- Drives a small mitre gear in a robot's wrist from a square socket behind it.
- All distances run rearward from the mitre gears' apex.
- Gear: 14 to 28 mm, bore Ø12, keyway 4 mm wide and 1.8 mm deep. It must be held on from the front, where a Ø16 washer fits. A 1 mm shim follows it.
- Bearings: 12 × 24 × 6 at 29 to 35, which locates the shaft, and 12 × 21 × 5 at 278 to 283.
- Seal: for Ø12, at 284 to 291.
- Socket: 9.03 mm square, engaging behind 300 mm and pushed on blind. The next shaft begins at 318 mm.
- The surrounding hollow shaft has a Ø19 bore.
- Load: about 7 N m peak at 2,850 rpm.
- 200 a year.

The bearings' centres are 248.5 mm apart and both need something to stop against. So the shaft is turned from 42CrMo4 with a Ø15 middle and Ø12.01 journals. The 1.5 mm steps are the bearing shoulders, and the middle clears the hollow shaft by 2 mm.

In front, a 4 × 12 mm keyway drives the gear. An M4 thread in the end takes a screw and washer that pull gear, shim and bearing against the shoulder at 35 mm, so changing the shim moves the gear into mesh. The shaft starts at 14.5 mm, a little inside the gear's face, so the washer presses on the gear.

The rear journal carries both bearing and seal. Under the seal, from 284 to 291 mm, it is induction-hardened to at least 45 HRC, as the lip would wear a groove in softer steel; then it is ground. It ends at 316 mm in a 9 mm square, 16 mm long. Its last 5 mm are pointed, so that the socket finds it at any angle.

The part in FreeCAD (millimetres):

```python
"""Pinion shaft."""

import FreeCAD as App
import Part
from FreeCAD import Vector
from math import radians, tan

LEAD = 0.5
POINT = 140  # drill point
TIGHT = 0.01
PITCH = {4: 0.7}
KEY = {4: dict(width=4, shaft=2.5)}  # DIN 6885-1 by width; shaft is the depth of the keyway
BEARING = {"6901": (12, 24, 6)}  # ISO 15
FLANGE_SHAFT = dict(d=12)
DRIVE_SQUARE = dict(side=9, length=16, lead=(1.5, 5))  # DIN 10; its pointed end goes into the sleeve at any angle, and is turned home by its flanks
SMALL_MITRE = dict(bore=12, key=4, back=28, shim=1, start=14.5, key_at=21.5, key_length=12)
PINION_SHAFT = dict(d=15, shoulder=278, end=316)

UP = Vector(0, 0, 1)


def outline(points, y=0):
    """A face from corners (x, z)."""
    corners = [Vector(x, y, z) for x, z in points]
    return Part.Face(Part.makePolygon(corners + corners[:1]))


def turned(profile):
    """Revolves corners (radius, z) about the z axis."""
    return outline(profile).revolve(Vector(0, 0, 0), UP, 360)


def tapped_hole(d, depth, start):
    """A tapped hole going up from start, with its core drilled deeper than the thread."""
    r = round(d - PITCH[d] + 0.01, 1) / 2
    drilled = depth + 2 * PITCH[d]
    tip = r / tan(radians(POINT / 2))
    return turned([
        (0, start), (d / 2, start), (d / 2, start + depth), (r, start + depth),
        (r, start + drilled), (0, start + drilled + tip)])


def keyway(d, key, z, length):
    """The cutter of a keyway on the +x side of a shaft along z."""
    floor, r = d / 2 - KEY[key]["shaft"], KEY[key]["width"] / 2
    low, high = z - length / 2 + r, z + length / 2 - r
    a, b = Vector(floor, -r, low), Vector(floor, r, low)
    c, e = Vector(floor, r, high), Vector(floor, -r, high)
    wire = Part.Wire([
        Part.Arc(a, Vector(floor, 0, low - r), b).toShape(),
        Part.LineSegment(b, c).toShape(),
        Part.Arc(c, Vector(floor, 0, high + r), e).toShape(),
        Part.LineSegment(e, a).toShape()])
    return Part.Face(wire).extrude(Vector(d / 2, 0, 0))


SHAFT_JOURNAL = FLANGE_SHAFT["d"] + TIGHT


def drive_square(end):
    """The four cutters of the drive square."""
    side, length, lead = DRIVE_SQUARE["side"], DRIVE_SQUARE["length"], DRIVE_SQUARE["lead"]
    half = side / 2
    flat = outline([
        (half, end - length), (side, end - length), (side, end),
        (half - lead[0], end), (half, end - lead[1])], -side)
    cutter = flat.extrude(Vector(0, 2 * side, 0))
    return [cutter.rotated(Vector(0, 0, 0), UP, angle) for angle in range(0, 360, 90)]


PINION_BEARING = SMALL_MITRE["back"] + SMALL_MITRE["shim"]
GEAR_KEYWAY = (SMALL_MITRE["bore"], SMALL_MITRE["key"], SMALL_MITRE["key_at"], SMALL_MITRE["key_length"])

start, shoulder, end = SMALL_MITRE["start"], PINION_SHAFT["shoulder"], PINION_SHAFT["end"]
step = PINION_BEARING + BEARING["6901"][2]
journal, body = SHAFT_JOURNAL / 2, PINION_SHAFT["d"] / 2
PINION_PROFILE = [
    (0, start), (journal - LEAD, start), (journal, start + LEAD), (journal, step),
    (body - LEAD, step), (body, step + LEAD), (body, shoulder - LEAD), (body - LEAD, shoulder),
    (journal, shoulder), (journal, end - LEAD), (journal - LEAD, end), (0, end)]

part = turned(PINION_PROFILE)
for cutter in drive_square(end):
    part = part.cut(cutter)
part = part.cut(keyway(*GEAR_KEYWAY))
part = part.cut(tapped_hole(4, 10, start))

result = part.removeSplitter()
Part.show(result)
```
